- Undriven pivot of a robot wrist. The cables of the motor inside the wrist pass through it.
- All positions are measured outward along the pivot axis from the wrist centre.
- Wrist housing: seat at 37, in a 32 mm recess 3 mm deep, with four M4 threads on a 24 mm circle, at 60°, 120°, 240° and 300°.
- Shaft seal for 35 mm, from 42.5 to 46.5; it is already in place when the pivot goes in.
- Ball bearing 35 × 47 × 7, from 47 to 54. A shim of 38.5 mm outside diameter, nominally 0.5 mm, sets the end play outside its inner ring.
- Cable plugs of 10 × 8.2 mm must pass. A 16 mm rubber bush then grips the cables, starting at 41.
- Coiled cables lie beyond 61.
- Radial load at the bearing up to 1 kN.
- Annual need: 500.

The plugs measure 12.9 mm across their corners, so the bore is 15 mm. From the outer end it is widened to 16 mm down to position 41, where the step stops the rubber bush.

The M4 holes then lie between bush and pilot with about 1.7 mm of metal on either side. M5 would leave only 1.2 mm.

Outside, a 32 mm pilot centres the part in the housing. A cone of about 23° leads up to the 35 mm bearing seat and opens the seal's lip without cutting it. The shoulder stands at 54.5, leaving the shim's 0.5 mm. The end is at 57, so 4 mm screw heads stop at 61, short of the cables.

It is turned from C45 and blackened, with the bearing seat ground. At 1 kN the stress is a few MPa; the passage and the bearing set every size.

CAD program (OpenSCAD, mm):

```openscad
// Wrist trunnion.

$fn = 96;

EPS = 0.01;
LEAD_IN = 0.5;
SLIP = 0.04;
EDGE = 0.3;  // chamfer of the outer corners

// The k5 seat that grips a bearing's turning inner ring.
function journal(d) = d + (d <= 18 ? 0.004 : 0.008);

SIDE = 54;
TRUNNION_D = 35;
TRUNNION_BORE = 15;
TRUNNION_X = 37;
TRUNNION_CIRCLE = 24;
TRUNNION_END = 57;
TRUNNION_PILOT = 32;
TRUNNION_CONE = [39.5, 43];  // a cone of 23 degrees, from z to z, opens the seal's lip as a trunnion goes in
TRUNNION_SCREWS = [60, 120, 240, 300];  // angles; the screws flank the cables' channel in the wrist housing
SCREW_CLEAR = 4.5;  // ISO 4762 M4
SHIM = [35.1, 38.5, 0.5];  // chosen from 0.1 to 0.8 so that the bearings of the wrist's two pivots have no end play

GRIP_D = 16;
GRIP_X = [41, 50];

// (radius, z) of the pilot, cone, the journal up to its shoulder, and the flange
module outside() {
    pilot = (TRUNNION_PILOT - SLIP) / 2;
    seat = journal(TRUNNION_D) / 2;
    flange = SHIM[1] / 2;
    shoulder = SIDE + SHIM[2];
    polygon([
        [0, TRUNNION_X],
        [pilot - EDGE, TRUNNION_X],
        [pilot, TRUNNION_X + EDGE],
        [pilot, TRUNNION_CONE[0]],
        [seat, TRUNNION_CONE[1]],
        [seat, shoulder],
        [flange - EDGE, shoulder],
        [flange, shoulder + EDGE],
        [flange, TRUNNION_END - EDGE],
        [flange - EDGE, TRUNNION_END],
        [0, TRUNNION_END]
    ]);
}

// (radius, z) of the bore and the grip's seat, with their lead-ins
module inside() {
    bore = TRUNNION_BORE / 2;
    grip = GRIP_D / 2;
    polygon([
        [0, TRUNNION_X - EPS],
        [bore + LEAD_IN + EPS, TRUNNION_X - EPS],
        [bore, TRUNNION_X + LEAD_IN],
        [bore, GRIP_X[0]],
        [grip, GRIP_X[0]],
        [grip, TRUNNION_END - LEAD_IN],
        [grip + LEAD_IN + EPS, TRUNNION_END + EPS],
        [0, TRUNNION_END + EPS]
    ]);
}

module trunnion_holes() {
    for (a = TRUNNION_SCREWS)
        rotate([0, 0, a])
            translate([TRUNNION_CIRCLE / 2, 0, TRUNNION_X - EPS])
                cylinder(d = SCREW_CLEAR, h = TRUNNION_END - TRUNNION_X + 2 * EPS);
}

module trunnion() {
    difference() {
        rotate_extrude()
            difference() {
                outside();
                // reaches past the axis, so that the bore stays open
                union() {
                    inside();
                    translate([-1, TRUNNION_X - EPS])
                        square([1 + TRUNNION_BORE / 4, TRUNNION_END - TRUNNION_X + 2 * EPS]);
                }
            }
        trunnion_holes();
    }
}

trunnion();
```
